- Datum: top face of the ring piston that drives this part, z up, angles from the air side.
- Task: join six posts to the piston so that they rise together by 6.3 mm, and end the stroke against a cap whose underside is at z = 17.1.
- Piston: centring lip 31.92 across and 1 high; three M2 threads at radius 19.6, at 76°, 196° and 316°.
- Posts: 4.75 by 12.75 with round ends, centred at radius 22.3 at 0°, 60° and so on. Feet at z = 9.9, each with an M2 thread at radius 19.5. Up to 122 N per post.
- Nine springs, 4.9 across, pass at radius 19.6, 14° beside the radii at 30°, 90° and so on; they must not buckle.
- Links 2.5 thick swing in those radii. With this part raised, they cross radius 16 only 3.4 mm above its underside, and climb outward.
- Surrounding bore: 46 mm.
- 300 a year.

Posts, springs, screws and swinging links share one narrow ring. It is turned from 6061-T6: 45.6 mm outside, 32 mm bore on the piston's lip, and 10.8 mm high. That height puts its top against the cap after exactly 17.1 - 10.8 = 6.3 mm.

- Six notches, 3.2 mm wide and 7.8 mm deep, let the links pass. The 3 mm left below them stays about 0.3 mm clear of the links when raised.
- Each post stands in a seat 4.83 mm wide and 0.9 mm deep, which stops it turning. One M2 screw from below holds it, with its head sunk.
- Nine through holes of 5.1 mm guide the springs over the carrier's full height.
- The three screws to the piston go in from above, also sunk, so nothing stands proud of the face that meets the cap.

The model, in FreeCAD:

```python
"""Ejector carrier. Carries the posts and guides the springs; its top meets the cap at the end of the stroke."""

import FreeCAD as App
import Part
from FreeCAD import Vector

EDGE = 0.3                      # edge break and lead-in
SEAM_EDGE = 0.2
PISTON_PLAY = 0.4               # on diameter: no piston touches its bore
OUTER_D = 63.5
BASE_H, BODY_H, CAP_H = 11.3, 45.5, 12.7
CAP_Z = BASE_H + BODY_H
TOP_Z = CAP_Z + CAP_H
JAWS = 6
POST_ANGLES = [k * 360 / JAWS for k in range(JAWS)]
JAW_ANGLES = [a + 180 / JAWS for a in POST_ANGLES]
ENGAGED = 4.5                                                   # thread that each M2 screw takes
LINK_WAY_W = 3.2
HUB_PIN_R = 9.3
EJECT_STROKE = 6.3
POST_R = 22.3
POST_W = 4.75
POST_PITCH = 8
POST_PROUD = 0.1
POST_L = 20
POST_SCREW_R = 19.5
POST_SEAT_PLAY = 0.08
POST_Z = TOP_Z + POST_PROUD - POST_L
RING_BORE_D = 46
RING_Z = 31.7
RING_H = 8
CARRIER_D, CARRIER_BORE_D, CARRIER_NOTCH_H = RING_BORE_D - PISTON_PLAY, 32, 7.8
CARRIER_Z = RING_Z + RING_H
CARRIER_H = CAP_Z - EJECT_STROKE - CARRIER_Z
SMALL_SCREW_L = 10
M2_CLEAR = 2.4
M2_HEAD = 4.4
SMALL_GRIP = SMALL_SCREW_L - ENGAGED
SPRING_R, BESIDE_LINK = 19.6, 14        # twelve places beside the links: nine take springs, three the carrier's screws
SPRING_ANGLES = [a + BESIDE_LINK for a in JAW_ANGLES] + [a - BESIDE_LINK for a in JAW_ANGLES[::2]]
CARRIER_SCREW_ANGLES = [a - BESIDE_LINK for a in JAW_ANGLES[1::2]]
SPRING_POCKET_D = 5.1
SPRING_LEAD = 0.2
R = OUTER_D / 2
UP = Vector(0, 0, 1)


def section(points):
    """Half the section of a turned shape, from (radius, height) corners."""
    corners = [Vector(r, 0, z) for r, z in points]
    return Part.Face(Part.makePolygon(corners + corners[:1]))


def around(r, angles, z=0.0):
    """Places on a circle."""
    return [App.Rotation(UP, a).multVec(Vector(r, 0, z)) for a in angles]


def spokes(z, inner, outer, width, angles):
    """Round-ended slots along radii, between the centres inner and outer."""
    w = width / 2
    a, b = Vector(inner, -w, z), Vector(outer, -w, z)
    c, d = Vector(outer, w, z), Vector(inner, w, z)
    slot = Part.Face(Part.Wire([
        Part.LineSegment(a, b).toShape(),
        Part.Arc(b, Vector(outer + w, 0, z), c).toShape(),
        Part.LineSegment(c, d).toShape(),
        Part.Arc(d, Vector(inner - w, 0, z), a).toShape(),
    ]))
    return [slot.rotated(Vector(0, 0, 0), UP, angle) for angle in angles]


def post_outlines(z, width):
    return spokes(z, POST_R - POST_PITCH / 2, POST_R + POST_PITCH / 2, width, POST_ANGLES)


CARRIER_OUTSIDE = [(CARRIER_D / 2 - SEAM_EDGE, 0), (CARRIER_D / 2, SEAM_EDGE), (CARRIER_D / 2, CARRIER_H - SEAM_EDGE), (CARRIER_D / 2 - SEAM_EDGE, CARRIER_H)]
CARRIER_INSIDE = [(CARRIER_BORE_D / 2 + EDGE, 0), (CARRIER_BORE_D / 2, EDGE), (CARRIER_BORE_D / 2, CARRIER_H)]
POST_SEAT_Z = POST_Z - CARRIER_Z

carrier = section(CARRIER_OUTSIDE + CARRIER_INSIDE[::-1]).revolve(Vector(0, 0, 0), UP, 360)
carrier = carrier.cut([s.extrude(UP * -CARRIER_NOTCH_H) for s in spokes(CARRIER_H, HUB_PIN_R, R, LINK_WAY_W, JAW_ANGLES)])
carrier = carrier.cut([s.extrude(UP * CARRIER_H) for s in post_outlines(POST_SEAT_Z, POST_W + POST_SEAT_PLAY)])

holes = []
for p in around(POST_SCREW_R, POST_ANGLES):
    holes.append(Part.makeCylinder(M2_CLEAR / 2, CARRIER_H, p))
    holes.append(Part.makeCylinder(M2_HEAD / 2, POST_SEAT_Z - SMALL_GRIP, p))
for p in around(SPRING_R, CARRIER_SCREW_ANGLES):
    holes.append(Part.makeCylinder(M2_CLEAR / 2, CARRIER_H, p))
    holes.append(Part.makeCylinder(M2_HEAD / 2, CARRIER_H - SMALL_GRIP, p + UP * SMALL_GRIP))
for p in around(SPRING_R, SPRING_ANGLES):
    lead_z = CARRIER_H - SPRING_LEAD
    holes.append(Part.makeCylinder(SPRING_POCKET_D / 2, lead_z, p))
    holes.append(Part.makeCone(SPRING_POCKET_D / 2, SPRING_POCKET_D / 2 + SPRING_LEAD, SPRING_LEAD, p + UP * lead_z))
carrier = carrier.cut(holes)

result = carrier.removeSplitter()
Part.show(result)
```
